Sheets stacked into segments 11 mm long form the toothed rotor of a 200-step, two-phase hybrid stepper motor. Each is pressed on a shaft seat of 8.52 mm and turns at up to 1,000 rpm in a 35 mm stator bore, with a gap of 0.06 mm to stator teeth at a pitch of 7.2°. A ring magnet of 30 × 8.8 mm lies against each segment, and the press must turn the segments of one polarity half a tooth, 3.6°, against the others. The sheets of a segment have to hold together before they reach the shaft, and a light rotor starts faster. A rotor has four segments, each of 21 such sheets and an end sheet, which has holes right through for the last pegs, so that none stands out against the magnet. A motor takes 84 of them, which makes 840,000 a year.

At 840,000 a year, only stamping makes sense: 0.5 mm M400-50A, 22 layers to a segment. Stamped rims don't run true enough for a gap of 0.06 mm, so the rotor is ground as a whole once its segments are on the shaft. The program shows the ground sheet; the die has to leave 0.1 mm a side, which makes 35.08 mm across.

Two hundred steps with two phases ask for 50 teeth. Their gaps are round, 1.35 mm across, which leaves teeth of 0.39 pitch on a diameter of 34.88 mm. The bore is 8.5 mm, a 0.02 mm press on the shaft.

Five holes of 7.6 mm take a quarter of the steel out. They also take the press's pins that clock the segments. They lie 72° apart, exactly ten teeth, so a segment is right on any pin. About 2.4 mm of steel remains inside and outside them.

Between the holes sit five half-sheared pegs of 2 mm, 0.25 high, with a pit behind each. They press into the next sheet and hold the segment together without glue or welding.

The part in build123d (millimetres):

```python
"""Rotor sheet."""

import math
from functools import cache
from build123d import *

SHEET_T = 0.5
BORE_D, AIR_GAP = 35, 0.06
ROTOR_TEETH = 50
TOOTH_PITCH = 360 / ROTOR_TEETH
GAP_D, GAP_SINK = 1.35, 0.1  # round tooth gaps leave teeth of 0.39 pitch
LOCK_D, LOCK_H, LOCK_PRESS = 2, 0.25, 0.01  # half-sheared interlocks
ROTOR_D = BORE_D - 2 * AIR_GAP
ROTOR_LOCK_R = 11
FIXTURE_HOLE_COUNT, FIXTURE_HOLE_D, FIXTURE_HOLE_R = 5, 7.6, 10.5
ROTOR_BORE = 8.5
UP = (Align.CENTER, Align.CENTER, Align.MIN)


def polar(r, degrees, across=0):
    """The point r out along a direction, and across to its left."""
    c, s = math.cos(math.radians(degrees)), math.sin(math.radians(degrees))
    return (r * c - across * s, r * s + across * c)


def ring_of(count, r, start=0, across=0):
    return [polar(r, start + k * 360 / count, across) for k in range(count)]


ROTOR_LOCKS, FIXTURE_HOLES = ring_of(FIXTURE_HOLE_COUNT, ROTOR_LOCK_R), ring_of(FIXTURE_HOLE_COUNT, FIXTURE_HOLE_R, 180 / FIXTURE_HOLE_COUNT)
ROTOR_GAPS = ring_of(ROTOR_TEETH, ROTOR_D / 2 - GAP_SINK, TOOTH_PITCH / 2)


@cache
def rotor_section():
    with BuildSketch() as s:
        Circle(ROTOR_D / 2)
        Circle(ROTOR_BORE / 2, mode=Mode.SUBTRACT)
        with Locations(*FIXTURE_HOLES):
            Circle(FIXTURE_HOLE_D / 2, mode=Mode.SUBTRACT)
        with Locations(*ROTOR_GAPS):
            Circle(GAP_D / 2, mode=Mode.SUBTRACT)
    return s.sketch


section = rotor_section()
locks = ROTOR_LOCKS
last = False

with BuildPart() as p:
    extrude(section, amount=SHEET_T)
    with Locations(*locks):
        Cylinder(LOCK_D / 2, SHEET_T if last else LOCK_H, align=UP, mode=Mode.SUBTRACT)
    if not last:
        with Locations(*[(x, y, SHEET_T) for x, y in locks]):
            Cylinder((LOCK_D + LOCK_PRESS) / 2, LOCK_H, align=UP)

result = p.part
```
